Close the outer end of a toy robot's shoulder. The upper arm is a black ABS barrel with a bore that holds a soft sleeve, and inside that turns the 5 mm ball that carries the arm. Your part keeps the sleeve in and is what the child sees from the side.

Datum: the ball's centre, x outward along the bore. The sleeve ends at x 1.6. The bore is 6.4 mm across at its inner end and 6.5 at its mouth, at x 2.7, where the barrel's end face is flat out to about 8.6 mm across. A keyway for the sleeve runs along the bore on the elbow's side and out through the mouth, where it is 1.7 mm wide and reaches 3.8 mm from the axis. The ball has 0.1 mm of play all round to whatever backs it.

At assembly the arm is pushed onto the ball with about 45 N, and the ball may land on your part with all of that. It never has to come off again. We need 400,000 a year.

The hard case is the assembly push: 45 N from inside, trying to drive the cap out. The arm is ABS, so I mould the cap in ABS too and bond the two with solvent.

A plug 6.35 mm across and 1 mm long enters the bore. It stands about 0.08 mm clear of the bore all round, which thin solvent doesn't fill, so the solvent is thickened with dissolved ABS. Less the keyway, the plug's side is about 18 mm², so 45 N would load the bond with some 2.5 MPa even without the rim. The rim, 8 mm across, lies on the barrel's end face, sets the depth and covers the joint and the keyway. The plug stops at x 1.7, 0.1 mm short of the sleeve, so the sleeve is kept in but not squeezed.

A spherical hollow, 2.6 mm in radius, in the plug's end backs the ball with 0.1 mm of play and spreads its push. A 2.4 mm hole behind the hollow cores the middle.

Outside, the cap tapers from 8 to 6.4 mm and ends in a small raised boss of 4.2 mm.

The part in build123d (millimetres):

```python
"""Shoulder cap."""

import math
from build123d import *

ALONG_X = Plane.YZ
SMALL_BALL_D = 5
PLAY = 0.2
SEAT_PLAY = 0.1
LINING_T = 0.7
SHOULDER_LINING = (-1.9, 1.6)
BOND_GAP = 0.15
BARREL = [(-4.3, 0), (-4.3, 4), (-3.5, 4.7), (-2, 5.05), (-1.6, 5.1), (-1.4, 5.45), (0, 5.6), (1.8, 5.4), (2.7, 4.7), (2.7, 0)]
CAP_D, CAP_H, CAP_END_D, CAP_BOSS_D = 8, 1.7, 6.4, 4.2


def tan(degrees):
    return math.tan(math.radians(degrees))


def post(plane, at, d, start, end, draft=0.0):
    """A round boss or hole of diameter d at start, which widens toward end by draft (narrows, if negative)."""
    base, length = Plane(plane.from_local_coords((*at, start)), plane.x_dir, plane.z_dir * math.copysign(1, end - start)), abs(end - start)
    return Solid.make_cone(d / 2, d / 2 + length * tan(draft), length, base) if draft else Solid.make_cylinder(d / 2, length, base)


BARREL_END, SHOULDER_BORE = BARREL[-1][0], SMALL_BALL_D + 2 * LINING_T

with BuildPart() as part:
    with BuildSketch():
        top, foot, plug = BARREL_END + CAP_H, SHOULDER_LINING[1] + SEAT_PLAY, (SHOULDER_BORE - BOND_GAP / 3) / 2
        Polygon((foot, 0), (foot, plug), (BARREL_END, plug), (BARREL_END, CAP_D / 2),
                (BARREL_END + 0.7, CAP_D / 2), (top, CAP_END_D / 2), (top, CAP_BOSS_D / 2), (top + 0.5, CAP_BOSS_D / 2 - 0.5), (top + 0.6, 0), align=None)
    revolve(axis=Axis.X)
    Sphere((SMALL_BALL_D + PLAY) / 2, rotation=(0, 90, 0), mode=Mode.SUBTRACT)  # the ball's seat
    add(post(ALONG_X, (0, 0), 2.4, 0, top - 1), mode=Mode.SUBTRACT)

result = part.part
```
